This crank carries the elbow of a toy drawing robot's arm and comes off when a child pushes it. x runs out from the body's axis, z up from the crank's own axis.

- Inner end: a collar, 15.3 across, x 78.2 to 81.2, then a nose to x 84.3. The nose has radius 7.5 and three flats 7.1 from the axis at its root, sloping at 25°, one of them below.
- It holds a ring magnet, 10 × 3 × 3, from x 85.6, behind a cap 10 across and 1.1 thick. A countersunk 2.2 × 9.5 screw fixes both. A like magnet in the collar, x 80.2 to 83.2, pulls it with 5.2 N.
- Elbow: vertical axis at x 128. A brass bush, 9.2 long and 4.65 in the bore at its foot, stands from z -1.8, under a 2.2 × 8 tapping screw with an 8 mm washer head. The forearm's 9.4 mm sleeve turns on it, and its 17.5 mm hub starts at z 4.1.
- The joint lets go at about 0.8 N sideways at the elbow.
- 30,000 a year.

Loads are tiny: 0.8 N over 47 mm is 38 N mm, so the two ends set the shape. I mould it in ABS, parted along its axis, with a slide for the socket.

The socket repeats the nose with 0.2 mm of room everywhere but at the sloping flats, so the crank seats on them. Behind it come the cap, the magnet and a core for the screw. The end is 17.5 mm across, then 15.5, and a lip reaches 3 mm back under the collar to cover the joint.

From x 94 the rod tapers from 12 to 7.6 mm. Four round holes from below core it, because solid plastic that thick would sink.

The elbow is a cup 17.5 mm across with 1.8 mm walls. Its post is 4.5 mm at the tip and tapers with the mould's draft, and the bush is pressed on it and clamped by a screw. The cup's rim ends 0.2 mm under the forearm's hub and hides the bearing.

The model, in FreeCAD:

```python
"""Front crank."""

import math
import FreeCAD as App
import Part
from FreeCAD import Vector

PLATE = 2  # inner mouldings
RIB = 1.3
DRAFT = 1
FINE_DRAFT = 0.7  # ribs, bosses and bores
PIN_DRAFT = 0.6  # holes for tapping screws
LEAD_IN = 0.4
CORNER = 0.9  # inside radius where two walls meet
GATE_ROOM = 0.6  # left free over a gate's vestige
PLAY = 0.2  # on the diameter of a moulded running fit
SMALL_PILOT = 1.7
SMALL_BOSS = 4.6
SHORT_SCREW = 6.5
LONG_SCREW = 9.5
SEAM_Z = 60
STUB_EDGE = 0.3
COLLAR_X, COLLAR_D, COLLAR_T, COUPLING_GAP = 78.2, 15.3, 3, 0.3
SOCKET_STEPS = ((17.5, 86.3), (15.5, 94))  # diameter, and where it ends
CHIN_L, CHIN_ARC = 3, 76  # lip under the collar
TAPER_D = (12, 7.6)
MAGNET_D = 10
MAGNET_T = 3
MAGNET_COVER = 1.1
MAGNET_CAP_ROOM = 11  # counterbore round the magnet's cap, which clears its gate
PLUG_L = 2
NOSE_R, NOSE_CONE, NOSE_FLAT, NOSE_FLANK = 7.5, 10, 7.1, 25  # at its root: radius and its slope, three flats and theirs
SOCKET_CORE = (9, 3.8)  # ring cored out behind the outer crank's magnet
FRONT_CRANK = 128
FOREARM_Z = 65.8
HUB_D = 17.5
HUB_H = 14.5
HUB_GAP = 0.2
HUB_TOP = 4.7  # above the upper rod's axis
ELBOW_SPLIT_Z = 64
CAP_H = 2.7
HUB_SLEEVE_L = 9
HUB_WALL = 1.8
POST_D = 4.5
END_PLAY = 0.2
CORE_W, CORE_SKIN = 4, 2.3  # pockets under the rods
OUTWARD = (Vector(0, 0, 0), Vector(0, 1, 0), 90)  # turns z to x


def sin(angle):
    return math.sin(math.radians(angle))


def cos(angle):
    return math.cos(math.radians(angle))


def lean(height, draft=FINE_DRAFT):
    """How far a drafted wall of that height leans."""
    return abs(height) * sin(draft) / cos(draft)


NOSE_END = PLUG_L + MAGNET_T + MAGNET_COVER  # from the collar's back
SOCKET_X, MAGNET_CAP_X = COLLAR_X + COLLAR_T + COUPLING_GAP, COLLAR_X + NOSE_END + PLAY
BUSH_L = HUB_SLEEVE_L + END_PLAY
BUSH_Z = HUB_TOP - CAP_H - GATE_ROOM - HUB_SLEEVE_L  # its foot, from the upper rod's axis


def turned(*points, arc=360):
    """A solid about z from the corners (radius, z) of its section; a third number rounds that corner."""
    corners = [Vector(point[0], 0, point[1]) for point in points]
    path = []
    for i, point in enumerate(points):
        corner = corners[i]
        if len(point) == 3:
            radius = point[2]
            back = (corners[i - 1] - corner).normalize()
            ahead = (corners[(i + 1) % len(corners)] - corner).normalize()
            half = math.degrees(back.getAngle(ahead)) / 2
            reach = radius * cos(half) / sin(half)
            middle = corner + (back + ahead).normalize() * (radius / sin(half) - radius)
            path.append((corner + back * reach, middle, corner + ahead * reach))
        else:
            path.append((corner,))
    edges = []
    for i, stop in enumerate(path):
        edges.append(Part.LineSegment(path[i - 1][-1], stop[0]).toShape())
        if len(stop) == 3:
            edges.append(Part.Arc(*stop).toShape())
    section = Part.Face(Part.Wire(edges))
    if arc < 360:
        section = section.rotated(Vector(0, 0, 0), Vector(0, 0, 1), -arc / 2)
    return section.revolve(Vector(0, 0, 0), Vector(0, 0, 1), arc)


def boss(d, root, tip, draft=FINE_DRAFT):
    """A round boss, d across at its tip."""
    return turned((0, root), (d / 2 + lean(tip - root, draft), root), (d / 2, tip), (0, tip))


def bore(d, mouth, end, lead=0.3, draft=0):
    """A pin-cored hole with a lead-in at its mouth."""
    step = math.copysign(lead, end - mouth)
    return turned((0, mouth - step), (d / 2 + 2 * lead, mouth - step), (d / 2, mouth + step), (d / 2 - lean(end - mouth, draft), end), (0, end))


def pilot_hole(d, mouth, end):
    """A drafted hole for a tapping screw, d across where its thread bites."""
    return bore(d + 2 * lean(SHORT_SCREW / 2, PIN_DRAFT), mouth, end, draft=PIN_DRAFT)


def triangle(flat, z):
    """A three-sided outline round z, its flats that far from the axis and one of them towards +x."""
    return Part.makePolygon([Vector(2 * flat * cos(a), 2 * flat * sin(a), z) for a in (60, 180, 300, 60)])


def nose_body(play=0):
    """The collar's short nose, with one of its three flats below; with play, its room in the outer crank..
    The magnets draw the crank tight on the flats, which are too steep to lock: a push from any side tips it off."""
    r, end = NOSE_R + play, NOSE_END + play
    nose = turned((0, COLLAR_T), (r, COLLAR_T), (r - lean(end - COLLAR_T, NOSE_CONE), end), (0, end))
    flats = Part.makeLoft([triangle(NOSE_FLAT, COLLAR_T), triangle(NOSE_FLAT - lean(end - COLLAR_T, NOSE_FLANK), end)], True, True)
    return nose.common(flats)


def coupling_room():
    """The outer crank's socket for nose, magnet cap, magnet and screw."""
    (core_d, core_l), stem, floor = SOCKET_CORE, SMALL_BOSS / 2, MAGNET_CAP_X + MAGNET_COVER + MAGNET_T
    room = [
        nose_body(PLAY).translated(Vector(0, 0, COLLAR_X)),
        boss(MAGNET_CAP_ROOM, MAGNET_CAP_X, MAGNET_CAP_X + MAGNET_COVER),
        boss(MAGNET_D + PLAY / 2, MAGNET_CAP_X, floor),
        turned((stem, floor), (core_d / 2, floor), (core_d / 2 - lean(core_l, DRAFT), floor + core_l), (stem + lean(core_l, DRAFT), floor + core_l)),
        pilot_hole(SMALL_PILOT, floor, MAGNET_CAP_X + LONG_SCREW + 1),
    ]
    return [shape.rotated(*OUTWARD) for shape in room]


def hub_cup(crank, centre, bottom, rim, upper):
    """Lower half of a hub: a cup with a post for the bush. upper: the height of the axis of the rod that turns on it."""
    r, floor = HUB_D / 2, upper + BUSH_Z
    top = floor + BUSH_L - PLAY  # the screw's head bears on the bush
    cup = turned((0, bottom), (r - lean(bottom), bottom, LEAD_IN), (r, 0), (r - lean(rim), rim), (0, rim))
    inside = turned((0, rim), (r - HUB_WALL + LEAD_IN, rim), (r - HUB_WALL, rim - LEAD_IN), (r - HUB_WALL - lean(rim - floor), floor, CORNER), (0, floor))
    crank = crank.fuse(cup.translated(centre)).cut(inside.translated(centre))
    crank = crank.fuse(boss(POST_D, floor, top, PIN_DRAFT).translated(centre))
    return crank.cut(pilot_hole(SMALL_PILOT, top, floor).translated(centre))


def crank_pockets(length):
    """Round holes that core the tapered rod of an outer crank from below."""
    start, end = SOCKET_STEPS[1][1], length - HUB_D / 2
    count = round((end - start - RIB) / (CORE_W + RIB + 1))
    pockets = []
    for k in range(count):
        share = (k + 0.5) / count
        d = TAPER_D[0] + share * (TAPER_D[1] - TAPER_D[0])
        pocket = boss(min(CORE_W, d - 2 * CORE_SKIN), -TAPER_D[0] / 2, d / 2 - CORE_SKIN)
        pockets.append(pocket.translated(Vector(start + RIB + share * (end - start - 2 * RIB), 0, 0)))
    return pockets


length = FRONT_CRANK
split_z = ELBOW_SPLIT_Z
upper_z = FOREARM_Z

(ring_d, ring_end), (neck_d, neck_end) = SOCKET_STEPS
hub, chin = length - HUB_D / 2, COLLAR_D / 2 + PLAY

# coupling steps and tapered rod, and the lip that reaches back under the collar
rod = turned((0, SOCKET_X), (ring_d / 2, SOCKET_X), (ring_d / 2, ring_end, LEAD_IN), (neck_d / 2, ring_end), (neck_d / 2, neck_end, 0.6), (TAPER_D[0] / 2, neck_end), (TAPER_D[1] / 2, hub), (TAPER_D[1] / 2, hub + PLATE), (0, hub + PLATE))
lip = turned((chin, SOCKET_X), (ring_d / 2, SOCKET_X), (ring_d / 2, SOCKET_X - CHIN_L, STUB_EDGE), (chin, SOCKET_X - CHIN_L), arc=CHIN_ARC)
crank = rod.fuse(lip).rotated(*OUTWARD)
for room in coupling_room() + crank_pockets(length):
    crank = crank.cut(room)
crank = hub_cup(crank, Vector(length, 0, 0), FOREARM_Z + HUB_TOP - HUB_H - SEAM_Z, split_z - HUB_GAP / 2 - SEAM_Z, upper_z - SEAM_Z)

result = crank
Part.show(result)
```
